- Covers the top of a cabinet from which a square lifting column rises.
- Datum: column axis; x runs along the cabinet.
- Area to cover: x = −312 to 128 mm, y = ±195 mm.
- Column: 220 mm square, travels 800 mm.
- A closed drag chain, 70 x 30 mm (x by y), rises at x = −190, y = −59.
- A cable box on the column has a steel tab that dips to the lid at x = −113, from y = −65 to −15. Nothing hard may come within 25 mm of it, for fingers.
- A 2 mm rubber lip, glued on top of the lid, covers what is cut away round the tab. It needs 10 mm of lid to lap onto, and gives way to a finger.
- Support: flanges along both sides, with M4 nuts at x = −270, −150, −80 and 93, y = ±180.
- The lid is fitted before anything stands on the column.
- Need: 300 a year.

Because the lid goes on before the column carries anything, it can be one piece with a closed hole; a split lid would add a seam and more screws. The price is that it stays captive on the column afterwards.

The hole is 226 mm square, 3 mm clear of the column on each side. The chain's slot is 74 x 34 mm, 2 mm clear, so the closed chain nearly fills it at every height. Round the tab the lid is cut back to x = −140 and y = −90 to 10, which keeps the 25 mm for fingers. That leaves a hole of 27 x 100 mm beside the column, which the rubber lip must close; the 13 mm of sheet between it and the chain's slot takes the lip's 10 mm lap.

It is flat 2 mm DC01, laser-cut. Flanges under both long sides support it, so it needs no bends. Eight 5 mm holes leave the M4 screws some play to centre the lid on the column.

The part in FreeCAD (millimetres):

```python
"""Column lid."""

import FreeCAD as App
import Part
from FreeCAD import Vector

FOOT_SIDE = 220
COLUMN = 220
SHEET = 2
CAB_X0 = -312
CAB_HALF = 195
SEAMS, SEAM_GAP, LID_GAP = (-116, 129), 2, 3
FINGER_GAP = 25  # ISO 13854: nothing hard on the chain box comes nearer to the lid
Z = Vector(0, 0, 1)


def block(xs, ys, zs, radius):
    (x0, x1), (y0, y1), (z0, z1) = xs, ys, zs
    box = Part.makeBox(x1 - x0, y1 - y0, z1 - z0, Vector(x0, y0, z0))
    upright = [e for e in box.Edges if e.BoundBox.ZLength > (z1 - z0) / 2]
    return box.makeFillet(radius, upright)


def rods(places, along, d, length):
    return [Part.makeCylinder(d / 2, length, Vector(*p), along) for p in places]


BOX_SCREWS = [(-FOOT_SIDE / 2, y, 13) for y in (-54, -26)]
CHAIN_X = -190
CHAIN_Y = -59
CHAIN_W = 70
CHAIN_H = 30
BOX_TAB = (BOX_SCREWS[0][1] - 11, BOX_SCREWS[1][1] + 11)
LID_BAY = ((-COLUMN / 2 - 5 - FINGER_GAP, -COLUMN / 2), (BOX_TAB[0] - FINGER_GAP, BOX_TAB[1] + FINGER_GAP))  # where the lid is cut back from the chain box's tab
LID_SCREWS = [(x, side * (CAB_HALF - 15)) for side in (-1, 1) for x in (-270, -150, -80, 93)]
PANEL_X = (SEAMS[0] + SEAM_GAP / 2, SEAMS[1] - SEAM_GAP / 2)

gap, chain = COLUMN / 2 + LID_GAP, (CHAIN_W / 2 + 2, CHAIN_H / 2 + 2)
part = block((CAB_X0, PANEL_X[1]), (-CAB_HALF, CAB_HALF), (0, SHEET), 3)
part = part.cut(block((-gap, gap), (-gap, gap), (0, SHEET), 12))
part = part.cut(block(*LID_BAY, (0, SHEET), 2))
part = part.cut(block(*[(middle - half, middle + half) for middle, half in zip((CHAIN_X, CHAIN_Y), chain)], (0, SHEET), 2))
part = part.cut(rods([(x, y, 0) for x, y in LID_SCREWS], Z, 5, SHEET))

result = part.removeSplitter()
Part.show(result)
```
